The mains starter box of a mobile crane, 10 kg, 280 mm wide, 360 high and 155 deep, hangs on the end of the chassis and needs a carrier between its back and two upright stays. From the middle of the box's back, its four M8 threads, 14 mm deep, lie at ±110 mm across and at 30 and 150 mm up; the stays are 6 mm plates with inner faces 60 mm either side, and their ends reach from 18 to 95 mm up. Cable glands leave the back from 16 mm below the middle downward, the box is jolted in travel and tugged when its plug is pulled, and it stands in the rain; 150 carriers are made a year.

A flat plate does this job: 270 × 160 mm, laser-cut from 4.8 mm S355, welded to the ends of both stays and painted with the chassis.

- **Holes:** four of 9 mm take M8 × 16 bolts from behind. They leave 11 mm of thread in the box, short of the 14 mm depth.
- **Lower edge:** it stops 10 mm above the box's middle, so the glands stay 26 mm clear.
- **Strength:** at three times its weight, the box pulls forward with 300 N × 78 mm = 23 N m. The upper bolts then pull with about 190 N together, 55 mm above the stays. Over the plate's full width that is some 10 MPa, so stiffness and weldability set the gauge rather than strength.

The corners are rounded by 10 mm.

The part in build123d (millimetres):

```python
"""Starter hanger. The origin is the plate's centre, 90 mm above the middle of the box's back; y points up, and the stays meet the face at z = 0."""

from build123d import *

T5 = 4.76
CLEAR = {3: 3.2, 4: 4.5, 6: 6.6, 8: 9, 10: 11, 12: 13.5, 16: 17.5, 18: 19, 20: 21, 24: 25}
STARTER_SCREWS = (220, 120)


def grid_of(pitches, at=(0, 0), counts=(2, 2)):
    return [(at[0] + (i - (counts[0] - 1) / 2) * pitches[0], at[1] + (j - (counts[1] - 1) / 2) * pitches[1])
            for i in range(counts[0]) for j in range(counts[1])]


def outline(corners):
    """A face through corners (x, y) or (x, y, radius)."""
    with BuildSketch() as shape:
        with BuildLine():
            Polyline(*[c[:2] for c in corners], close=True)
        make_face()
        for x, y, radius in (c for c in corners if len(c) == 3):
            fillet(shape.vertices().sort_by_distance((x, y, 0))[0], radius)
    face = shape.face()
    return face if face.normal_at().Z > 0 else -face


def oblong(x0, x1, y0, y1, radius=0):
    return [(x, y, radius) if radius else (x, y) for x, y in ((x0, y0), (x1, y0), (x1, y1), (x0, y1))]


def centred(size, at=(0, 0), radius=0):
    return oblong(at[0] - size[0] / 2, at[0] + size[0] / 2, at[1] - size[1] / 2, at[1] + size[1] / 2, radius)


corners = centred((270, 160), radius=10)
thickness = T5
holes = [(CLEAR[8], grid_of(STARTER_SCREWS))]
windows = ()

with BuildPart() as piece:
    with BuildSketch():
        add(outline(corners)) if isinstance(corners, list) else Circle(corners / 2)
        for diameter, centres in holes:
            with Locations(*centres):
                Circle(diameter / 2, mode=Mode.SUBTRACT)
        if windows:
            add([outline(w) for w in windows], mode=Mode.SUBTRACT)
    extrude(amount=thickness)

result = piece.part
```
